- Carries the side handle of a hanging hydraulic cutter, out from the flat cheek of its 304 stainless frame.
- Datum: the cheek's face. The handle's M8 cross screw lies 59.5 mm out from it.
- The handle's end has a slot 11.6 mm wide, open at the back. Its flat floor is 15 mm beyond the screw, square to the grip, and the grip leans 15° from the cheek's normal, in the plane of the slot.
- A pin flange on the cheek has its flat edge 10 mm from the slot's mid-plane; keep room there for joining.
- Load: 300 N in any direction at the middle of the grip, 171 mm from the cheek.
- Two air tubes run along it and need tying.
- Hosed down daily, near 82 °C water.
- 150 a year.

This is a short cantilever that must not let the handle turn. I cut it from 304 plate by laser, drill it, grind it to 11.5 mm for the 11.6 mm slot, and TIG weld it to the cheek. The ground faces matter, since a laser-cut or rolled surface is no fit.

The bar is 30 mm wide. Pulled across its thin side, it sees 300 × 171 / (30 × 11.5² / 6) = 78 MPa at the cheek, well under the 205 MPa yield. Half its thickness leaves a little over 4 mm between bar and flange for the bead.

The outer end is cut at 15° so that it bears flat on the slot's floor, which stops the handle from swinging about its one screw. The screw hole is 8.5 mm. A 5 mm hole, 40 mm inwards from the screw, takes the tie for the tubes.

CAD program (FreeCAD, mm):

```python
"""Lug. The origin is on the handle's cross screw, halfway through the plate; x runs outwards, and the cheek's face is at x = -59.5."""

from math import cos, radians, tan

import FreeCAD as App
import Part
from FreeCAD import Vector

FORK_W = 105
SIDE_HANDLE_AT = (78, -138, 112)
HANDLE_TILT = 15
STALK_W = 30
STALK_T = 11.5
M8_CLEAR = 8.5
LUG_TIE = (-40, 0)
TIE_D = 5

HALF = STALK_W / 2
LUG_FOOT = FORK_W / 2 - SIDE_HANDLE_AT[2]
LUG = [
    (LUG_FOOT, HALF),
    (LUG_FOOT, -HALF),
    (HALF / cos(radians(HANDLE_TILT)) + HALF * tan(radians(HANDLE_TILT)), -HALF),
    (HALF / cos(radians(HANDLE_TILT)) - HALF * tan(radians(HANDLE_TILT)), HALF),
]
LUG_ROUND = 2

outline = Part.makePolygon([Vector(x, y, -STALK_T / 2) for x, y in LUG + LUG[:1]])
plate = Part.Face(outline).extrude(Vector(0, 0, STALK_T))

# the two upright edges at the outer end
outer_edges = [
    e for e in plate.Edges
    if e.BoundBox.ZLength > STALK_T / 2 and e.BoundBox.XMin > 0
]
plate = plate.makeFillet(LUG_ROUND, outer_edges)

screw_hole = Part.makeCylinder(M8_CLEAR / 2, STALK_T + 2, Vector(0, 0, -STALK_T / 2 - 1))
tie_hole = Part.makeCylinder(TIE_D / 2, STALK_T + 2, Vector(*LUG_TIE, -STALK_T / 2 - 1))

result = plate.cut(screw_hole).cut(tie_hole)
Part.show(result)
```
